The front door of a vacuum furnace swings on an arm, and this upright post joins that arm to its two bearings. Measured from mid-height, a hinge pin with a spigot 145 across and 20 long enters each end at ±475.3 mm, the bearings' middles lie at ±540, a box arm 125 wide and 300 high meets the post centrally, gussets 16 thick run along it from 150 to 415 above and below, and two water-hose mounts sit at 440 and 470 up; arm and gussets will be cut to suit the post. Door and arm weigh an estimated 900 kg, taken as hanging 1120 from the post's axis, they swing 120° by hand in workshop air, a buffer stops them with an estimated 6.5 kN on the lower gusset, 355 below the middle, and 12 posts are needed a year.

The door's weight tries to bend the post: 900 kg × 9.81 × 1.12 m is 9.9 kN·m. The arm feeds this in at the middle, so at most half, 4.95 kN·m, goes each way. The buffer adds up to 0.6 kN·m there (6.5 kN × 185/1080 × 0.54 m).

I take round steel pipe, 168 outside with an 11 mm wall. Its section modulus is about 200,000 mm³, so 5.55 kN·m gives 28 MPa, low for S235. The post turns with the arm, so the weight always bends it the same way, but the buffer pushes at a slant to that; a round tube is equally stiff every way.

At 168 the pipe is wider than the 125 arm, so the arm's full width lands on it and can be welded all round. The bore of 146 takes the pins' spigots with 0.5 mm to spare on each side. The length is 950.6 mm with square ends, on which the pins' shoulders seat before welding. Stock pipe may have a wall 12.5% too thick, which brings the bore down to about 143, too tight for the spigots. So each post takes two saw cuts, and then each end is bored to 146, 25 deep, which is little work for 12 a year.

The part in OpenSCAD (millimetres):

```openscad
// Hinge post.

$fn = 192;

HINGE_HALF = 585;
POST_D = 168;
POST_WALL = 11;

FLANGE_BEARING_UNIT_I = 29;  // height of the bearing's middle
FLANGE_BEARING_UNIT_B = 65.1;  // inner ring's length
FLANGE_BEARING_UNIT_SHORT = 25.4;  // inner ring from the middle to its short end
POST_HALF = HINGE_HALF - 16 - (FLANGE_BEARING_UNIT_I - FLANGE_BEARING_UNIT_SHORT + FLANGE_BEARING_UNIT_B) - 25;  // less shim, bearing unit and end plug

module tube(d, wall, z0, z1) {
    translate([0, 0, z0])
        linear_extrude(height = z1 - z0)
            difference() {
                circle(d = d);
                circle(d = d - 2 * wall);
            }
}

tube(POST_D, POST_WALL, -POST_HALF, POST_HALF);
```
